Between the front and rear top covers of a hydrogen drone a strip stays open across the whole back. Hydrogen that leaks inside rises to exactly this place and must get out; rain must not get in. This part must see to both.

Datum: ground under the aircraft's middle; x aft, z up, in mm.

- Front cover: rear edge at x = 128 on the centre line, inner face there at z = 808.
- Rear cover: front edge at x = 172 on the centre line, inner face there at z = 808. Down each side this edge runs forward, from x = 238 at the shoulder over 180 at z = 709 to 127 at the flange.
- Gas cylinder below: top at z = 781, y = 83. At y = -83 lies a battery, or a second cylinder in its place.
- It stands on the hull's flange at z = 662, half width 224, with an M3 thread on each side at x = 100, 4.4 in from the rim.
- It is fitted before both covers and stays when the front one is lifted off.
- Sun, rain, -40 to 50 °C.
- 40 a year.

Gas must leave and water must not enter, so the band lies under both covers like a roof tile and leaves a gap over its crown instead of a seal.

On the centre line it runs from x = 78 to 186: 50 mm under the front cover and 14 mm under the rear one. Its crown is at z = 802 to 805, so about 3 mm stay open in front, over a lip, and 3 behind. Hydrogen at the crown flows over the band's edge and out through the strip. Rain that falls into the strip lands on the band and runs down its sides and out over the flange.

Two details lead this water past the hull:

- The side edges follow the rear cover's edge and reach about 10 mm under it. A straighter cut, from (124, 203) to (186, 190) in plan, would stop up to 30 mm short of that cover below about z = 740 and leave a hole into the hull on each side. Soft self-adhesive EPDM sponge tape, 6 mm wide and 4 thick, lies on the band along this edge from the shoulder to the flange, doubled above z = 700. It fills the 1 to 5 mm between the two, so that water runs forward and out. Behind x = 124 the band's lower edge, at y = 208, lies 4 mm inside the hull's wall and would drip into the hull; there the tape, doubled again, goes on down to the hull's flange and fills this gap, and the 3 mm between the flanges of band and cover. This end is stuck on once the band is screwed down.
- The middle of the crown is flat across and falls about 2.5 mm toward the front edge, so without a lip water there would run forward and drip inside. A strip of ASA, 6 mm wide and 1.5 high, is bent warm and bonded on top along the front edge, down to 8 mm above the hull's flange on each side. It leaves about 3.4 mm for the gas on the centre line. The front cover's crown is rounder and comes within 1 mm of the strip at y = 85; a strip 2 mm high would leave only 0.5 there.

The shape is an arch with a flange at each foot. It is vacuum formed in ASA over a raised tool, with a wall of 1.2 mm; the sides lean inward for release. The inside keeps about 17 mm from the cylinder at the nearest point.

The router trims the outline, 1 mm inside the hull's rim. One 3.4 mm hole in each flange takes the M3 screw, so the band stays put when the front cover comes off.

The model, in CadQuery:

```python
"""Vent band."""

import math
import cadquery as cq

CLEAR = {3: 3.4}  # ISO 273 medium
SKIN = 1.2
FOOT_ROUND = 3
# Each row: x, foot z, crown z, half width of crown and shoulder, shoulder drop, half width of foot
BAND_ROWS = [(20, 620, 801, 96, 194, 44, 219), (110, 620, 803, 96, 189, 45, 219), (190, 620, 805, 96, 181, 45, 220),
             (290, 620, 804, 96, 179, 45, 220)]
TAIL_ROUND = 0.3
TAIL_LEDGE = 662
TAIL_PLAN = [(697, 0), (697, 55), (693, 110), (680, 158), (653, 191), (580, 209), (500, 216), (400, 222), (300, 224), (200, 224), (100, 224),
             (0, 224), (-120, 224)]
# The side edge runs about 10 under the rear cover; sponge tape on the band seals it there.
BAND_START, BAND_END = 78, [(124, 240), (124, 208, 3), (143, 208), (190, 195), (250, 171, 2), (196, 104, 20), (186, 0, 60)]
LIP_WIDTH, LIP_HEIGHT, LIP_FOOT = 6, 1.5, 8  # the foot is the height of its ends over the hull's flange
BAND_SCREWS = (100,)
SCREW_INSET = 4.4


def both_sides(half):
    """A whole outline from its half with y >= 0, which starts on the centre line."""
    return [(x, -y) for x, y in half[:0:-1]] + list(half)


def across(half):
    """A line over the whole width from its half, which ends on the centre line."""
    return list(half) + [(x, -y, *radius) for x, y, *radius in half[-2::-1]]


def beside(points, gap, count=41):
    """Points on the curve that runs at gap to the left of the spline through points."""
    curve = cq.Edge.makeSpline([cq.Vector(*p) for p in points])
    spots = [(curve.positionAt(k / (count - 1)), curve.tangentAt(k / (count - 1))) for k in range(count)]
    return [(p.x - gap * way.y, p.y + gap * way.x) for p, way in spots]


def arch(row, rounding, wall):
    """One section of a cover: crown, shoulder and side facets with rounded creases, drawn in by wall."""
    x, foot_z, crown_z, crown, shoulder, drop, foot = row
    height = crown_z - foot_z
    corners = [cq.Vector(-crown, height), cq.Vector(crown, height), cq.Vector(shoulder, height - drop), cq.Vector(foot, 0)]
    edges, last = [], cq.Vector(0, height)
    for a, b, c in (corners[:3], corners[1:]):
        start, end = b + (a - b) * rounding, b + (c - b) * rounding
        edges += [cq.Edge.makeLine(last, start), cq.Edge.makeBezier([start, b, end])]
        last = end
    half = cq.Wire.assembleEdges([*edges, cq.Edge.makeLine(last, corners[-1])])
    spots = [half.positionAt(k / 12) + half.tangentAt(k / 12).cross(cq.Vector(0, 0, wall)) for k in range(13)]
    points = [cq.Vector(x, y, foot_z + h) for y, h in both_sides_of_arch(spots)]
    return cq.Wire.assembleEdges([cq.Edge.makeSpline(points, parameters=list(range(25))), cq.Edge.makeLine(points[-1], points[0])])


def both_sides_of_arch(spots):
    return [(-p.x, p.y) for p in spots[:0:-1]] + [(p.x, p.y) for p in spots]


def faired(rows):
    """The rows with one more between each two, on a cubic through their neighbours."""
    ends = [[3 * a - 3 * b + c for a, b, c in zip(*three)] for three in (rows[:3], rows[:-4:-1])]
    padded = [ends[0], *rows, ends[1]]
    middles = [[(9 * (b + c) - a - d) / 16 for a, b, c, d in zip(*padded[n:n + 4])] for n in range(len(rows) - 1)]
    return [row for pair in zip(rows, middles) for row in pair] + [rows[-1]]


def dome(rows, rounding, wall=0):
    return cq.Workplane(obj=cq.Solid.makeLoft([arch(row, rounding, wall) for row in faired(rows)]))


def slab(z0, z1, x0, x1, half=310):
    return cq.Workplane(origin=(x0, -half, z0)).box(x1 - x0, 2 * half, z1 - z0, centered=False)


def plan_prism(half, inset):
    points = beside(both_sides(half), inset)
    return cq.Workplane(origin=(0, 0, 480)).spline(points, parameters=list(range(len(points)))).close().extrude(360)


def band_form(wall):
    """The dome on its flange, with the crease between wall and flange rounded."""
    return (
        slab(600 - wall, TAIL_LEDGE + SKIN - wall, -20, 330)
        .union(dome(BAND_ROWS, TAIL_ROUND, wall))
        .edges()
        .filter(lambda e: e.geomType() == "BSPLINE" and e.BoundingBox().xlen > 100)
        .fillet(FOOT_ROUND + wall)
    )


def band_trim():
    """The band's plan; a third number gives a corner a radius of its own."""
    corners = [(BAND_START, 240), *across(BAND_END), (BAND_START, -240)]
    trim = cq.Workplane(origin=(0, 0, 470)).polyline([c[:2] for c in corners]).close().extrude(380)
    for size in sorted({c[2] for c in corners if len(c) > 2}):
        spots = [c[:2] for c in corners if c[2:] == (size,)]
        trim = (
            trim.edges("|Z")
            .filter(lambda e: any(math.hypot(e.Center().x - x, e.Center().y - y) < 0.01 for x, y in spots))
            .fillet(size)
        )
    return trim


def flange_screws(half, stations):
    """Where screws pass through a pair of flanges."""
    rim = [p for p in beside(both_sides(half), SCREW_INSET, 601) if p[1] > 0]
    spots = [min(rim, key=lambda p: abs(p[0] - station)) for station in stations]
    return [(x, side * y) for x, y in spots for side in (-1, 1)]


# A strip bonded on top along the front edge, which turns water to the sides
lip = dome(BAND_ROWS, TAIL_ROUND, -LIP_HEIGHT).intersect(
    slab(TAIL_LEDGE + LIP_FOOT, 850, BAND_START - 1, BAND_START + LIP_WIDTH)
)

screw_holes = (
    cq.Workplane(origin=(0, 0, TAIL_LEDGE - 2 * SKIN))
    .pushPoints(flange_screws(TAIL_PLAN, BAND_SCREWS))
    .circle(CLEAR[3] / 2)
    .extrude(4 * SKIN)
)

band = (
    band_form(0)
    .union(lip)
    .intersect(band_trim())
    .intersect(plan_prism(TAIL_PLAN, 1))
    .cut(band_form(SKIN))
    .cut(screw_holes)
)

result = band
```
